At the rear end of a motor shaft, a hub has to carry a disc magnet, 6 mm across and 2.5 mm thick and magnetised across its diameter, in front of an angle sensor, at up to 750 rpm. Measured from the shaft's shoulder, which is 5 mm across with a 0.1 mm chamfer, the shaft's tail is 3.97 mm thick and 3.8 mm long, the sensor's face lies at 7.8 mm and needs a 1 mm gap to the magnet, and a fixed tube of 9 mm bore surrounds the hub up to 6 mm; the magnet must run true and its field must not be drawn aside. Yearly need: 8,000.

The sensor's face at 7.8 mm less the 1 mm gap makes the hub 6.8 mm long, with the magnet flush in its end. The magnet's pocket is 6.05 mm wide and 2.5 mm deep, so its floor lies at 4.3 mm, and the 3.8 mm shaft tail ends 0.5 mm short of the magnet.

The hub stops on the shaft's shoulder, which sets the gap without adjustment. Its 4 mm bore slips over the tail with 0.03 mm of play, and both joints are bonded, since there is almost no torque to carry. The outside is 8 mm, which leaves 0.5 mm to the tube all round and a wall of nearly 1 mm round the magnet.

Brass isn't magnetic, so it leaves the field alone, and it turns quickly from bar. Bore and pocket are cut in one chucking to keep the magnet true to the shaft.

CAD program (FreeCAD, mm):

```python
"""Magnet hub. z = 0 stops on the shaft's shoulder."""

import FreeCAD as App
import Part
from FreeCAD import Vector

LEAD_IN, EDGE = 0.3, 0.2
HUB_D, HUB_BORE, HUB_POCKET, HUB_L = 8, 4, 6.05, 6.8
SENSE_MAGNET = (6, 2.5)


def half_section(*corners):
    """The half section of a round piece through (diameter, height) corners."""
    points = [Vector(d / 2, 0, z) for d, z in corners]
    return Part.Face(Part.makePolygon(points + points[:1]))


floor = HUB_L - SENSE_MAGNET[1]
hub = half_section(
    (HUB_BORE + 2 * LEAD_IN, 0),
    (HUB_D - 2 * EDGE, 0),
    (HUB_D, EDGE),
    (HUB_D, HUB_L - EDGE),
    (HUB_D - 2 * EDGE, HUB_L),
    (HUB_POCKET + 2 * EDGE, HUB_L),
    (HUB_POCKET, HUB_L - EDGE),
    (HUB_POCKET, floor),
    (HUB_BORE, floor),
    (HUB_BORE, LEAD_IN),
).revolve(Vector(0, 0, 0), Vector(0, 0, 1), 360)

result = hub
Part.show(result)
```
